- One pattern serves as upper and lower link of a walking robot's leg. 24,000 a year; pupils knock the legs.
- Each holds a servo: body 22.8 × 12.2 mm, ear holes 27.8 mm apart, shaft 6.1 mm from one end, 2 × 8 tapping screws, ears 2.5 mm thick.
- As upper link, from the servo's vertical shaft: the next servo's horn bears on an upright face 11.3 mm to the side. Its axis lies 36 mm outward and 4.5 mm below the ears' underside. The horn's hub has a 4.7 mm recess, 1 mm deep; its arm points up, with a screw hole 12 mm from the axis. A 2 × 8 screw through wall and horn enters the shaft, whose end lies 2.1 mm behind the horn's face. On the vertical shaft a 25 mm disc turns over the wall's top, 11.2 mm above the ears' underside.
- As lower link, from the servo's horizontal shaft: a 23 mm round foot sticks to a face 24.4 mm outward, centred 31 mm below.
- Load at the foot, 54 mm from the hip axis: 2.5 N upward, or 2 N sideways before the hip slips.

Both links need a servo seat and a flat wall square to it, so an L does both jobs. Polycarbonate stands the knocks, and the number pays for a mould with two slides, one for each face of the wall.

The servo slides into an open window, 23.3 mm wide. The upper link's servo has its ears above the seat and stops at two lugs; the lower link's has them below and stops at the window's end. So there are two pairs of ear holes, 4.5 mm apart. The fingers beside the window are 4 mm thick, which gives a 2 mm screw two diameters of thread.

A 4.4 mm spigot centres the horn by its recess. Past the seat the wall drops 11.5 mm and makes a paddle 25 mm wide for the foot.

The wall is 2.5 mm thick. Where it leaves the seat it is 13.8 mm high, which keeps it 0.4 mm under the disc. The sideways push bends it there with 2 N × 36 mm: about 5 MPa. The floor lies some 60 mm below the wall's middle, so the push also twists it with 2 N × 60 mm: about 5 MPa of shear. Together they count as about 10 MPa, far below the 60 MPa or so at which polycarbonate yields. A small boss outside takes an accessory screw.

The model, in FreeCAD:

```python
"""Leg bracket, drawn as the upper link: x outward from the servo's shaft, y across the seat from the wall's inner face,
z up from the seat's underside, 3 mm below the ears. As the lower link, x points down.
The swing servo is the upper link's, the lift servo the lower link's."""

import math
import FreeCAD as App
import Part
from FreeCAD import Vector

DRAFT, LEAD_IN = 1, 0.3  # of the mouldings: degrees on their walls, chamfer at their holes and spigots
LEAN = math.tan(math.radians(DRAFT))
M2_HOLE = 2.2
SERVO_L, SERVO_W, SERVO_AXIS = 22.8, 12.2, 6.1
SERVO_MID = SERVO_AXIS - SERVO_L / 2
EAR_PITCH = 27.8
EAR_X = (SERVO_MID + EAR_PITCH / 2, SERVO_MID - EAR_PITCH / 2)
HORN_SCREW_R = 12
HORN_RECESS = 4.7
WALL, SEAT_T = 2.5, 3
WALL_START, WALL_END, WALL_TOP, PADDLE_DROP = -3.2, 44, 13.8, 11.5
BEVEL_FROM, BEVEL_TO, CORNER_R = 19, 29, 5
SEAT_END, SEAT_W, WALL_OFFSET = 18, 33.6, 11.3  # the wall's inner face lies WALL_OFFSET beside the swing axis
SEAT_HOLES_Y = [WALL_OFFSET - x for x in EAR_X]
LIFT_SERVO_X, TIE_HOLE_X = 4.5, 9.5  # the swing servo takes the ear holes at x = 0
EAR_PILOT, HORN_SCREW_HOLE = 1.6, 1.9
STOP_X = SERVO_W / 2 + 0.15  # from a servo's ear holes to the stop that it is pushed against
WINDOW_W, WINDOW_END, WINDOW_MOUTH = SERVO_L + 0.5, LIFT_SERVO_X + STOP_X, 0.8
WINDOW_R = 0.5
LUG = (1.5, 2.5, 1)  # the swing servo's stops
RAIL_T, RAIL_END = 1, 11.2  # thickens the fingers to two diameters of thread
LIFT_X, LIFT_Z = 36, -1.5
HEAD_SEAT, HEAD_SINK = 4, 0.6  # lets the spline screw in by two diameters
SPIGOT_D, SPIGOT_H = HORN_RECESS - 0.3, 0.8  # centres the horn by the recess in its hub
BOSS_AT, BOSS_D, BOSS_H = (16.5, 6.5), 5, 2
EJECTORS, EJECTOR_D, EJECTOR_MARK = [(14.5, 5.5), (14.5, 15), (15, 30)], 4.5, 0.1
DIMPLE_AT, DIMPLE_D, DIMPLE_DEPTH, PIP_D = EJECTORS[1], 4.5, 0.3, 1.5
FINGER_EJECTORS_X, FINGER_EJECTOR_D = (LIFT_SERVO_X / 2, 7), 2
WALL_ROOT_R = 0.3  # clears the servo's ear
PILOT = 1.6

X, Y, Z = Vector(1, 0, 0), Vector(0, 1, 0), Vector(0, 0, 1)


def outline(corners):
    """Closed wire through (point, radius) corners. The first is sharp, the rounded ones are square."""
    edges, end = [], corners[0][0]
    n = len(corners)
    for i in range(1, n + 1):
        p, r = corners[i % n]
        if r:
            u = (corners[i - 1][0] - p).normalize()
            v = (corners[(i + 1) % n][0] - p).normalize()
            start = p + u * r
            edges.append(Part.LineSegment(end, start).toShape())
            end = p + v * r
            middle = p + (u + v) * (r * (1 - math.sqrt(0.5)))
            edges.append(Part.Arc(start, middle, end).toShape())
        else:
            edges.append(Part.LineSegment(end, p).toShape())
            end = p
    return Part.Wire(edges)


def seat_outline(z):
    """The seat's section at z, drafted from its top on all sides but the wall's."""
    d = (SEAT_T - z) * LEAN
    m = d * math.tan(math.radians(22.5))
    middle = WALL_OFFSET - SERVO_MID
    low, high = middle - WINDOW_W / 2, middle + WINDOW_W / 2
    start, mouth = WALL_START + d, WALL_START + WINDOW_MOUTH + m
    return outline([(Vector(x, y, z), r) for x, y, r in (
        (start, 0, 0),
        (SEAT_END - d, 0, 0),
        (SEAT_END - d, SEAT_W - d, CORNER_R - d),
        (start, SEAT_W - d, 0),
        # window for a 9 g micro servo, open on one side
        (start, high + WINDOW_MOUTH + m, 0),
        (mouth, high + d, 0),
        (WINDOW_END + d, high + d, WINDOW_R + d),
        (WINDOW_END + d, low - d, WINDOW_R + d),
        (mouth, low - d, 0),
        (start, low - WINDOW_MOUTH - m, 0),
    )])


def wall_outline(y):
    """The wall's section at y, drafted from its inner face."""
    d = -y * LEAN
    m = d * (math.hypot(BEVEL_TO - BEVEL_FROM, PADDLE_DROP) - (BEVEL_TO - BEVEL_FROM)) / PADDLE_DROP
    return outline([(Vector(x, y, z), r) for x, z, r in (
        (WALL_START + d, d, 0),
        (BEVEL_FROM + m, d, 0),
        (BEVEL_TO + m, d - PADDLE_DROP, 0),
        (WALL_END - d, d - PADDLE_DROP, CORNER_R - d),
        (WALL_END - d, WALL_TOP - d, CORNER_R - d),
        (WALL_START + d, WALL_TOP - d, CORNER_R - d),
    )])


def prism(points, direction):
    return Part.Face(Part.makePolygon(points + points[:1])).extrude(direction)


seat = Part.makeLoft([seat_outline(SEAT_T), seat_outline(-RAIL_T)], True, True)
# the rails run out past the fingers' roots
seat = seat.cut(prism([Vector(RAIL_END, 0, -RAIL_T), Vector(SEAT_END, 0, -RAIL_T),
                       Vector(SEAT_END, 0, 0), Vector(RAIL_END + RAIL_T, 0, 0)], Y * SEAT_W))
wall = Part.makeLoft([wall_outline(0), wall_outline(-WALL)], True, True)

# radius between wall and seat
root = SEAT_T + WALL_ROOT_R
x = WALL_START + WALL_ROOT_R
corner, foot, top = Vector(x, 0, SEAT_T), Vector(x, WALL_ROOT_R, SEAT_T), Vector(x, 0, root)
middle = corner + Vector(0, 1, 1) * (WALL_ROOT_R * (1 - math.sqrt(0.5)))
radius = Part.Face(Part.Wire([
    Part.LineSegment(corner, foot).toShape(),
    Part.Arc(foot, middle, top).toShape(),
    Part.LineSegment(top, corner).toShape(),
])).extrude(X * (SEAT_END - WALL_START - 2 * WALL_ROOT_R))
bracket = seat.fuse(wall).fuse(radius).removeSplitter()

# draft on the wall above the seat
bracket = bracket.cut(prism([Vector(WALL_START, 0, root), Vector(WALL_START, 0, WALL_TOP),
                             Vector(WALL_START, (root - WALL_TOP) * LEAN, WALL_TOP)], X * (BEVEL_FROM - WALL_START)))

added = []
for y in SEAT_HOLES_Y:
    sections = []
    for h in (0, LUG[2]):
        a, b = LUG[0] / 2 - h * LEAN, LUG[1] / 2 - h * LEAN
        centre = Vector(STOP_X + LUG[0] / 2, y, SEAT_T + h)
        sections.append(Part.makePolygon([centre + Vector(i * a, j * b, 0)
                                          for i, j in ((-1, -1), (1, -1), (1, 1), (-1, 1), (-1, -1))]))
    added.append(Part.makeLoft(sections, True, True))

spigot = Part.makeCylinder(SPIGOT_D / 2, SPIGOT_H, Vector(LIFT_X, 0, LIFT_Z), Y)
added.append(spigot.makeChamfer(LEAD_IN, [e for e in spigot.Edges if e.CenterOfMass.y > SPIGOT_H - 0.01]))

# accessory boss
boss_at = Vector(BOSS_AT[0], -WALL, BOSS_AT[1])
added.append(Part.makeCone(BOSS_D / 2, BOSS_D / 2 - BOSS_H * LEAN, BOSS_H, boss_at, -Y))
bracket = bracket.fuse(added).removeSplitter()

cuts = [Part.makeCylinder(PILOT / 2, BOSS_H, boss_at, -Y)]
ears, finger = [(x, y) for x in (0, LIFT_SERVO_X) for y in SEAT_HOLES_Y], SEAT_T + RAIL_T
for d, places in ((EAR_PILOT, ears), (M2_HOLE, [(TIE_HOLE_X, SEAT_HOLES_Y[1])])):
    for x, y in places:
        cuts.append(Part.makeCone(d / 2 + finger * LEAN, d / 2, finger, Vector(x, y, -RAIL_T), Z))
# lead-ins: the swing servo's screws come from above, the lift servo's from below
for x, z, inward in ((0, SEAT_T, -Z), (LIFT_SERVO_X, -RAIL_T, Z)):
    for y in SEAT_HOLES_Y:
        cuts.append(Part.makeCone(EAR_PILOT / 2 + LEAD_IN, EAR_PILOT / 2 - LEAD_IN, 2 * LEAD_IN, Vector(x, y, z), inward))

# spline screw and two horn screw places
cuts.append(Part.makeCylinder(M2_HOLE / 2, WALL + SPIGOT_H, Vector(LIFT_X, -WALL, LIFT_Z), Y))
cuts.append(Part.makeCylinder(HEAD_SEAT / 2, HEAD_SINK, Vector(LIFT_X, -WALL, LIFT_Z), Y))
for r in (HORN_SCREW_R / 2, HORN_SCREW_R):
    cuts.append(Part.makeCylinder(HORN_SCREW_HOLE / 2, WALL, Vector(LIFT_X, -WALL, LIFT_Z + r), Y))

# dimple with a pip
dimple_at = Vector(DIMPLE_AT[0], DIMPLE_AT[1], SEAT_T)
dimple = Part.makeCylinder(DIMPLE_D / 2, DIMPLE_DEPTH, dimple_at, -Z)
cuts.append(dimple.cut(Part.makeCylinder(PIP_D / 2, DIMPLE_DEPTH, dimple_at, -Z)))
for x, y in EJECTORS:
    cuts.append(Part.makeCylinder(EJECTOR_D / 2, EJECTOR_MARK, Vector(x, y, 0)))
for x in FINGER_EJECTORS_X:
    for y in SEAT_HOLES_Y:
        cuts.append(Part.makeCylinder(FINGER_EJECTOR_D / 2, EJECTOR_MARK, Vector(x, y, -RAIL_T)))

for tool in cuts:
    bracket = bracket.cut(tool)

result = bracket.removeSplitter()
Part.show(result)
```
